This pipe joins a pool cleaner's body to its hose swivel and surrounds an inner water pipe.

Datum: floor of the body's socket; heights run along the axis.

- Socket: 44.4 mm bore, 22 mm deep, with a 36/44 mm gasket squeezed to 1.6 mm.
- A split ring, 40.8 mm bore and 3 mm high, pulls the pipe down from 23.2 mm.
- The union nut, 62.4 mm across, sits from 9 to 28.8 mm. It must slide up clear of the ring's seat.
- The body's keel ends at 42 mm, with a 6.2 mm hole, 8 mm deep, 93 mm off the axis.
- An ASA swivel collar is joined for good from 174.5 to 188.5 mm; its bore tapers from 37.6 to 37.4 mm.
- The inner pipe ends at 176 mm, 28.7 mm across. It must be centred and stopped, with suction passing outside it.
- Loads: 280 N from the tightened nut, and 80 N pull along the axis; 0.23 N m of twist.
- Chlorine and sun; 30,000 a year.

The collar is ASA and stays on for good, so the pipe is ASA too and the joint can be solvent-glued. It is injection moulded on a long core, with 0.5° of draft.

The pipe is 40.6 mm across with a 2.3 mm wall. Its lower end thickens to a 44 mm spigot, and the shoulder above takes the split ring. With nut and pull together, that shoulder carries 360 N / 184 mm² = 2 MPa.

A keel with a 3 mm web and a 10 mm rim reaches out to the body's keel. Its 6 mm dowel enters the hole there and stops the pipe from turning. The keel starts 1.2 mm clear of the body, so the nut's whole force goes into the gasket. Near the axis it starts only at 48 mm, which lets the nut slide up 19 mm, past the ring's seat. The web has three round holes.

Inside the top, four thin ribs centre the inner pipe with 0.2 mm of play, and a step in them stops it. Suction passes between them.

The model, in CadQuery:

```python
"""Outer pipe. Z runs up its axis; the brief's datum, the floor of the body's socket, lies at Z = 216 (SOCKET_AT)."""

import math
import cadquery as cq

DRAFT = 1
WALL = 2.5
PLAY = 0.2  # a side, between moulded pieces
SEAT_AT = 82
SOCKET_AT = 216
NECK_AT = 238
SOCKET_R = 22.2
WEB_T = 3
KEEL_RIM_W = 10
KEEL_RIM_T = 3.4
KEEL_SPLIT_AT = 258
KEEL_DEPTH = 110
NUT_ROOM = 42
DOWEL_D, DOWEL_L, DOWEL_Y = 6, 7, 93
PLATE_T = 3
RECESS_H = 3
INLET_AT = SEAT_AT - PLATE_T - RECESS_H
DIAPHRAGM_L = 134
OUTLET_AT = INLET_AT + DIAPHRAGM_L
INNER_BORE_R = 11
INNER_T = 1.6
INNER_END_AT = 392
CUFF_L = 16
INNER_AT = OUTLET_AT - CUFF_L
PIPE_R, PIPE_T, PIPE_DRAFT = 20.3, 2.3, 0.5
GASKET_T, GASKET_SQUEEZE, GUIDE_T, GUIDE_L = 2, 0.4, 1.6, 32
PIPE_AT = SOCKET_AT + GASKET_T - GASKET_SQUEEZE
TAKE_UP = 1.2  # ring and keel stand so far clear of the body, so that all the hand nut's force bears on the gasket
KEEL_TIP = (57, 387)
KEEL_HOLES = [(70, 286, 36), (59, 328, 28), (50.5, 365, 19)]
THREAD_L = 13
NUT_PARK_AT, NUT_PARK_R = 264, 33  # a relief in the keel, in which the hand nut waits clear of the split ring's seat
SWIVEL_AT = 420
SLEEVE_AT = 390.5
GLUE_STEP = 0.2
LAND_AT = SWIVEL_AT - THREAD_L  # a shoulder on the swivel collar, one wall above the pipe's end
PIPE_END_AT = LAND_AT - WALL


def tan(degrees):
    return math.tan(math.radians(degrees))


def turned(points):
    """A body of revolution about Z from its half section."""
    return cq.Workplane("XZ").polyline(points).close().revolve(360, (0, 0, 0), (0, 1, 0))


def drafted(wire, length, draft):
    """A prism along X on an outline in the YZ plane; it narrows with a positive draft and keeps its corners sharp."""
    end = wire.offset2D(-abs(length) * tan(draft), "intersection")[0]
    return cq.Solid.makeLoft([wire, end.moved(cq.Location((length, 0, 0)))], True)


def keel_plate(points, tip_round, rim_w):
    """A web in the middle plane, with a stiff rim."""
    side_view = cq.Wire.makePolygon([cq.Vector(0, y, z) for y, z in points], close=True)
    tip = cq.Workplane(obj=side_view).vertices(">Z").vertices(">Y").vals()
    side_view = side_view.fillet2D(tip_round, tip)
    inner = side_view.offset2D(-KEEL_RIM_T, "intersection")[0]

    plate = cq.Workplane(obj=drafted(side_view, rim_w / 2, 2 * DRAFT))
    plate = plate.union(drafted(side_view, -rim_w / 2, 2 * DRAFT))
    for side in (1, -1):
        pocket = drafted(inner, side * rim_w, -2 * DRAFT)
        plate = plate.cut(pocket.moved(cq.Location((side * WEB_T / 2, 0, 0))))
    return plate


def keel_front(at):
    """How far the keel's front edge stands off the tube's axis."""
    return KEEL_DEPTH + (at - KEEL_SPLIT_AT) * (KEEL_TIP[0] - KEEL_DEPTH) / (KEEL_TIP[1] - KEEL_SPLIT_AT)


def inner_pipe_r(at):
    return INNER_BORE_R + INNER_T + (at - INNER_AT) * tan(PIPE_DRAFT)


def pipe_r(at):
    return PIPE_R - (at - NECK_AT) * tan(PIPE_DRAFT)


def glue_seat_r(at):
    """The pipe's end, to which the swivel collar is glued."""
    return pipe_r(at) - GLUE_STEP


def pipe_room():
    """The outer pipe's bore. Four ribs centre and stop the inner pipe; between them suction passes outside it."""
    entry, guide = pipe_r(PIPE_AT) - PIPE_T, inner_pipe_r(INNER_END_AT) + PLAY
    room = turned([(0, PIPE_AT), (entry + 0.4, PIPE_AT), (entry, PIPE_AT + 1), (pipe_r(PIPE_END_AT) - PIPE_T, PIPE_END_AT), (0, PIPE_END_AT)])
    rib = [(PIPE_R, PIPE_END_AT - GUIDE_L - 12), (guide + 0.15, PIPE_END_AT - GUIDE_L + 6), (guide, INNER_END_AT + PLAY), (guide - INNER_T, INNER_END_AT + PLAY), (guide - INNER_T - 0.15, PIPE_END_AT), (PIPE_R, PIPE_END_AT)]
    foot_w, top_w = GUIDE_T / 2 - 0.3, GUIDE_T / 2 + 0.15
    wedge = [(foot_w, rib[0][1]), (top_w, PIPE_END_AT), (-top_w, PIPE_END_AT), (-foot_w, rib[0][1])]
    one = (
        cq.Workplane("XZ").polyline(rib).close().extrude(GUIDE_T, both=True)
        .intersect(cq.Workplane("YZ").polyline(wedge).close().extrude(PIPE_R))
    )
    for k in range(4):
        room = room.cut(one.rotate((0, 0, 0), (0, 0, 1), 45 + 90 * k))
    return room


def outer_pipe_blank():
    """The outer pipe's outside: spigot, pierced keel and dowel."""
    foot, spigot, shoulder = KEEL_SPLIT_AT + TAKE_UP, SOCKET_R - PLAY, NECK_AT + TAKE_UP
    keel = [(0, NUT_PARK_AT), (NUT_PARK_R, NUT_PARK_AT), (NUT_ROOM, foot), (keel_front(foot), foot), KEEL_TIP, (0, KEEL_TIP[1])]
    pipe = turned([(0, PIPE_AT), (spigot - 0.8, PIPE_AT), (spigot, PIPE_AT + 2), (spigot, shoulder), (pipe_r(shoulder), shoulder), (pipe_r(SLEEVE_AT - 1), SLEEVE_AT - 1),
                   (glue_seat_r(SLEEVE_AT), SLEEVE_AT), (glue_seat_r(PIPE_END_AT - 1), PIPE_END_AT - 1), (glue_seat_r(PIPE_END_AT) - 0.5, PIPE_END_AT), (0, PIPE_END_AT)])
    pipe = pipe.union(keel_plate(keel, 12, KEEL_RIM_W))
    for y, at, diameter in KEEL_HOLES:
        for side in (1, -1):
            pipe = pipe.cut(cq.Solid.makeCone(
                diameter / 2, diameter / 2 + WEB_T / 2 * tan(10), WEB_T / 2,
                cq.Vector(0, y, at), cq.Vector(side, 0, 0),
            ))
    # The dowel keeps this keel in line with the body's.
    dowel = turned([(0, -DOWEL_L), (DOWEL_D / 2 - 0.8, -DOWEL_L), (DOWEL_D / 2 - 0.1, 1 - DOWEL_L), (DOWEL_D / 2, 1), (0, 1)])
    return pipe.union(dowel.translate((0, DOWEL_Y, foot)))


result = outer_pipe_blank().cut(pipe_room())
```
